This part holds one of the two ball bearings of a helicopter's rotor mast between the side frames. The same part is used at the top and, turned over, at the bottom.

- Bearing: 10 x 22 x 6 mm, on the mast's axis, midway between frames whose inner faces are 50 mm apart. It is put in from the side that faces the other bearing.
- Datum: the bearing's face on that side. At 5.5 mm from it, each frame has a 3 mm dowel hole on the mast's centre line and 3.4 mm holes 15 mm to either side.
- The 8 mm dowels go through the 3 mm frames.
- The mast's gear must keep its centre distance to a pinion, so position may not depend on screws.
- Loads: 250 N of lift, pushing the upper bearing away from the other one; 360 N radially from the gear.
- 4 a year.

Since the screws may not set the position, each end gets a dowel hole, 2.98 mm for a press fit and 6.5 mm deep, with an M3 thread on either side. The part is milled from 6061-T6, 50 mm long to match the frames, and 40 mm wide so that the threads at ±15 mm have 3.5 mm of metal outside them.

The bearing's seat is bored 21.992 mm, 6 mm deep, with a 0.4 mm lead-in, so the ring is pressed in flush. Behind it I leave a shoulder with a 19 mm hole. The lift pushes the ring onto this shoulder, so no circlip is needed: 250 N on 97 mm² is 2.6 MPa. The block is 11 mm thick, 6 for the bearing and 5 for the shoulder, which puts dowels and screws on its middle line. Turned over, it holds the lower bearing in the same way.

CAD program (OpenSCAD, mm):

```openscad
// Mast block. The origin is in its middle; the brief's datum, the bearing's face, is at z = 5.5, and the other bearing lies toward +z.

$fn = 96;
eps = 0.01;

SIDES = [-1, 1];
PITCH = 0.5;  // ISO metric coarse, M3
BEARING = [22, 6];  // 6900: outside, width
LEAD = 0.4;
SEAT_FIT = 0.008;  // bores for outer rings and for dowels are so much under size
DOWEL_FIT = 0.02;
DOWEL = [3, 8];
PLATE = 3;
UPPER_Y = 25;
MAST_BLOCK = [40, 11];
MAST_SCREWS = 15;
SCREW = 3;

// Cutters start at the origin and go along +z.
module drill(d, depth) {
    translate([0, 0, -eps])
        cylinder(d = d, h = depth + eps);
}

// A bore with a lead-in.
module seat(d, depth) {
    drill(d, depth);
    translate([0, 0, -eps])
        cylinder(r1 = d / 2 + LEAD + eps, r2 = d / 2, h = LEAD + eps);
}

// A bore of fit N7 for a ball bearing's outer ring.
module bearing_seat() {
    seat(BEARING[0] - SEAT_FIT, BEARING[1]);
}

// A blind thread, drilled three pitches deeper.
module tap(d, depth) {
    drill(d, depth);
    drill(d - PITCH, depth + 3 * PITCH);
}

// Places cutters on the end face at side s, pointing into the bar.
module into_end(s, x = 0) {
    translate([x, s * UPPER_Y, 0])
        rotate([s * 90, 0, 0])
            children();
}

// A block between the side frames with a bearing seat in its top.
module mast_block() {
    difference() {
        cube([MAST_BLOCK[0], 2 * UPPER_Y, MAST_BLOCK[1]], center = true);

        for (s = SIDES) {
            for (side = SIDES)
                into_end(s, side * MAST_SCREWS)
                    tap(SCREW, 11);
            into_end(s)
                drill(DOWEL[0] - DOWEL_FIT, DOWEL[1] - PLATE + 1.5);
        }

        cylinder(r = BEARING[0] / 2 - 1.5, h = MAST_BLOCK[1] + 2 * eps, center = true);
        translate([0, 0, MAST_BLOCK[1] / 2])
            rotate([180, 0, 0])
                bearing_seat();
    }
}

mast_block();
```
